A screw feeder's slide carries single M4 x 16 screws, head 8 mm, from a queue to a drop hole.

Datum: rail centreline, channel's left wall, rail top; x right, y back, z up; slide home.
- Screws arrive along x, heads touching. Take one, hold the rest.
- Channel: x 0 to 16, floor z -20.1 with R1 corners; left wall open at rail and drop hole.
- Roof: z 10.5 over x 12 to 19.
- Travel: 28 mm forward; a ramp at z 0 to 4, up to x 11.5, pushes heads left.
- Cylinder, 121 N: hexagon 8 x 3 on a 4 mm neck 3.1 long, axis x 8, z -10, shoulder y 31.
- Shutter pin: 4 mm, x 10.5, y 8.5, from below.
- Inductive sensors, 2 mm range: 5 mm faces at x 15.5, z 8, y -42 and 23.
- Dry; 25 strokes a minute, 4,000 hours a year; 300 slides yearly.

The notch makes sure that only one screw leaves. It ends 6 mm from the channel's wall, so a shank at its bottom is centred at 4 mm. The heads touch at 8 mm, which leaves the next shank 2 mm outside. When the slide is 28 mm forward, its tail still stands at y = 3, past the waiting shank's edge at 2, so the flank holds the queue.

Six million strokes a year call for hardened tool steel. It is milled soft, hardened, then ground where it runs, with 0.1 mm of side play. The T-slot for the hexagon is wire eroded after hardening; the hexagon can float sideways in it but not turn.

The top lies 0.5 mm below the rail, so heads step down and catch no edge. A steep bevel on the left sheds the head as the ramp pushes it. Small lead-ins on both left corners carry the slide past the wall's openings. A rib beside the ramp ends 1 mm short of each sensor at the ends of travel.

The part in CadQuery (millimetres):

```python
"""Slide. Takes one screw in its notch, and sheds the head down its bevel before the shank is out.

Its flank holds the queue back, and the sensors see the ends of its rib."""

import math
import cadquery as cq

WORK_D = 4
WORK_HEAD = 8
SLOT = WORK_D + 0.4
COVER_END = 23
SENSING_X = 15.5
SENSING_D = 5
SLIDE_W = 16
SLIDE_H = 20
SLIDE_Y = (-13, 31)
SLIDE_PLAY = 0.1
SLIDE_TOP = -0.5  # the heads step down from the rail
SLIDE_BEVEL, SHED_ANGLE = 4, 30  # depth of the slide's bevel; it and the drop hole's lead-in stand this far off plumb
CHANNEL_Z = -SLIDE_H - SLIDE_PLAY
NOTCH_L, NOTCH_LEAD, SLIDE_CHAMFER = (WORK_HEAD + WORK_D) / 2, 3, 1.2
TEE_NECK, TEE_HEAD, TEE_R = (3, 5), (3.5, 8.2), 0.2  # depth and width of the slide's T-slot
RIB_X, RIB_END, RIB_TOP, RIB_R = 12.5, COVER_END - 1, 10.3, 1  # each end of the slide's rib stops 1 short of a sensor
FLAG_X, FLAG_Z = 2 * SENSING_X - RIB_X, RIB_TOP - SENSING_D  # the rib overhangs, to cover the sensor's face
DRIVER_AT = (10.5, 8.5)
DRIVER_IN = 8.5
SPRING_PIN_D = 4
LEAD_IN = 1
LEAD_ANGLE = 30


def tan(degrees):
    return math.tan(math.radians(degrees))


def about(width, centre=0):
    return centre - width / 2, centre + width / 2


def drilled(d, depth):
    """A blind hole, upward from the slide's underside, that ends in the drill's point."""
    return (
        cq.Workplane("XZ", origin=(*DRIVER_AT, CHANNEL_Z))
        .polyline([(0, 0), (d / 2, 0), (d / 2, depth), (0, depth + d / 2 / tan(59))])
        .close()
        .revolve(360, (0, 0), (0, 1))
    )


def slide_blank():
    """The slide as it is hardened, before its T-slot is cut."""
    (left, right), (nose, tail), top = about(SLIDE_W - SLIDE_PLAY, SLIDE_W / 2), SLIDE_Y, SLIDE_TOP
    middle = (nose + tail) / 2
    slide = (
        cq.Workplane("XZ", origin=(0, tail, 0))
        .polyline([(left, CHANNEL_Z), (right, CHANNEL_Z), (right, FLAG_Z), (FLAG_X, FLAG_Z), (FLAG_X, RIB_TOP), (RIB_X, RIB_TOP),
                   (RIB_X, top), (left + SLIDE_BEVEL * tan(SHED_ANGLE), top), (left, top - SLIDE_BEVEL)])
        .close()
        .extrude(tail - nose)
        .edges(cq.selectors.NearestToPointSelector((right, middle, FLAG_Z)))
        .fillet(RIB_R)
        .edges(cq.selectors.NearestToPointSelector((RIB_X, middle, top)))
        .fillet(RIB_R)
        .faces("<Z")
        .edges("|Y")
        .chamfer(SLIDE_CHAMFER)  # clears the corners of the channel
    )
    behind_rib = (
        cq.Workplane("YZ", origin=(0, RIB_END, top))
        .rect(tail - RIB_END, RIB_TOP - top, centered=False)
        .extrude(FLAG_X)
        .edges("|X and <Y and <Z")
        .fillet(RIB_R)
    )
    slide = slide.cut(behind_rib)
    slide = slide.cut(cq.Workplane("XY").slot2D(2 * NOTCH_L, SLOT).extrude(CHANNEL_Z))
    slide = slide.cut(cq.Workplane("XY").polygon(4, 2 * NOTCH_LEAD).extrude(CHANNEL_Z))  # lead-in
    for end, inward in ((nose, LEAD_IN), (tail, -LEAD_IN)):  # lead-ins carry its ends past the openings in the channel's wall
        lead_in = (
            cq.Workplane("XY")
            .polyline([(left, end), (left + LEAD_IN * tan(LEAD_ANGLE), end), (left, end + inward)])
            .close()
            .extrude(CHANNEL_Z)
        )
        slide = slide.cut(lead_in)
    return slide.cut(drilled(SPRING_PIN_D, DRIVER_IN))


def tee_slot():
    """The head and the neck of the T-slot, across the slide."""
    tail, lip = SLIDE_Y[1], SLIDE_Y[1] - TEE_NECK[0]
    head = (
        cq.Workplane("YZ", origin=(0, lip - TEE_HEAD[0] / 2, -SLIDE_H / 2))
        .rect(*TEE_HEAD)
        .extrude(SLIDE_W)
        .edges("|X")
        .fillet(TEE_R)
    )
    neck = cq.Workplane("YZ", origin=(0, tail, -SLIDE_H / 2)).rect(2 * TEE_NECK[0], TEE_NECK[1]).extrude(SLIDE_W)
    return head, neck


head, neck = tee_slot()
result = slide_blank().cut(head).cut(neck)
```
